Each swivel castor of our lifting vehicle runs in a round well, open to the floor. We need a guard round each one that keeps the grit it throws up away from the electrics beside it.

Take the swivel axis and the floor as datum. The well is a 259 mm hole in a 6.35 mm steel base plate whose underside is 30 mm up. The castor's twin wheels are 125 mm in diameter and sweep a circle of 239 mm about the axis, widest at 62.5 mm up. The front castors can also shift up to 3 mm sideways, and ride up to 10 mm up or down on an uneven floor. Moving parts pass overhead, so stay below 135 mm.

There is no load beyond grit and the odd pebble. Indoor, dry and dusty. Four per vehicle, 240 a year.

The room is a ring only 10 mm wide between wheels and well, so the guard has to be a thin hoop. I cut a strip of 2.28 mm DC01 by laser and roll it; 240 a year pay for no drawing tool.

The hoop measures 259 mm outside, the same as the well, and has a 1 mm gap in its girth. It is squeezed to enter and springs out against the hole, which centres it for welding. Inside it measures 254.4 mm. That leaves about 8 mm to the wheels, and still almost 5 when a front castor shifts.

It is 96 mm high. With its foot flush with the plate's underside it reaches 126 mm, just over the top of the wheels on a level floor and 9 mm under the moving parts. A front castor that rides up its full 10 mm reaches 135 mm and stands 9 mm above the hoop, so some grit can then get over. The strip must therefore be 103 mm wide instead of 96 mm: the hoop then reaches 133 mm, still 2 mm under the moving parts, and the raised castor stands only 2 mm above it. A little grit can get over even so; the moving parts leave no room for a hoop as tall as the raised wheel. It is tumbled before welding, to take the burr off its edges.

The part in build123d (millimetres):

```python
"""Castor guard. The z axis is the swivel axis; z = 0 is the hoop's foot, 30 mm above the floor."""

import math
from functools import cache
from build123d import *

GUARD_T = 2.28
CASTOR_WELL = 259
CASTOR_GUARD_D, CASTOR_GUARD_H, CASTOR_GUARD_GAP = CASTOR_WELL - 2 * GUARD_T, 96, 1  # it springs open in its well, 8 clear of the wheels


@cache
def make_castor_guard():  # keeps what a castor throws up in its well
    with BuildPart() as guard:
        with BuildSketch(Plane.XZ):
            with Locations((CASTOR_GUARD_D / 2 + GUARD_T / 2, CASTOR_GUARD_H / 2)):
                Rectangle(GUARD_T, CASTOR_GUARD_H)
        revolve(axis=Axis.Z, revolution_arc=360 - math.degrees(2 * CASTOR_GUARD_GAP / CASTOR_GUARD_D))
    return guard.part


result = make_castor_guard()
```
